Four of these carry the wire case on the back of a welding robot. The case is hooked on and lifted off without tools. Datum: the mounting face, z outward.

- Each stands on a face tapped M6.
- The case hangs by a metal back plate 4 mm thick. Its keyholes have a 16 mm entry and a slot 10.6 mm wide, and the case drops 11 mm to seat.
- Outside the back plate lies a formed plastic wall, nominally 4 mm but up to 7 mm thick, with 32 mm clearance holes. It must not be squeezed.
- Case and full spool weigh 200 N, centred 75 mm from the mounting face. The studs stand in two rows 48 mm apart.
- Assume the upper two take everything.
- Rain; 120 a year.

Only the metal plate should bear, so the foot is 7 mm tall: the plastic wall can be at its thickest and still float round it. Above it comes a groove 4.4 mm wide for the 4 mm plate, then a head.

The neck is 10 mm for the 10.6 mm slot. The head is 15 mm, which passes the 16 mm entry and overlaps the slot by 2.2 mm a side. Its rim is chamfered 0.8 mm to help the plate find it. The foot is 18 mm across, for a steady base.

An M6 screw runs right through a 6.6 mm bore and clamps the stud to its face. The overhang pulls the upper pair with 200 × 75 / 48 = 313 N, about 156 N each, while each carries 100 N down. The neck's 44 mm² hardly notices. I turn them from 303 stainless: it machines freely, and has no coating for the sliding plate to rub off.

The model, in build123d:

```python
"""Case stud."""

from build123d import *

CLEAR = {2.5: 2.9, 3: 3.4, 4: 4.5, 5: 5.5, 6: 6.6, 8: 9, 10: 11}
CASE_T = 4
BACK_T = 4
CASE_GAP = 3  # the formed wall may be so much thicker: the studs bear on the back plate, through holes in the wall
STUD_FOOT = (18, CASE_T + CASE_GAP)
STUD_NECK = 10
STUD_HEAD = (15, 2.5)
STUD_L = STUD_FOOT[1] + BACK_T + 0.4


def turned(profile, mode=Mode.ADD):
    """Revolves an outline of (diameter, z) about z; a third number chamfers that corner."""
    points = []
    for k, (d, z, *edge) in enumerate(profile):
        here = Vector(d / 2, z)
        beside = [Vector(p[0] / 2, p[1]) for p in (profile[k - 1], profile[(k + 1) % len(profile)])]
        points += [here + (p - here).normalized() * edge[0] for p in beside] if edge else [here]
    with BuildSketch(Plane.XZ) as section:
        Polygon(*points, align=None)
    revolve(section.sketch, Axis.Z, mode=mode)


(foot, rise), (head, height) = STUD_FOOT, STUD_HEAD
with BuildPart() as stud:
    turned([(CLEAR[6], 0), (foot, 0, 0.5), (foot, rise), (STUD_NECK, rise), (STUD_NECK, STUD_L), (head, STUD_L), (head, STUD_L + height, 0.8), (CLEAR[6], STUD_L + height)])

result = stud.part
```
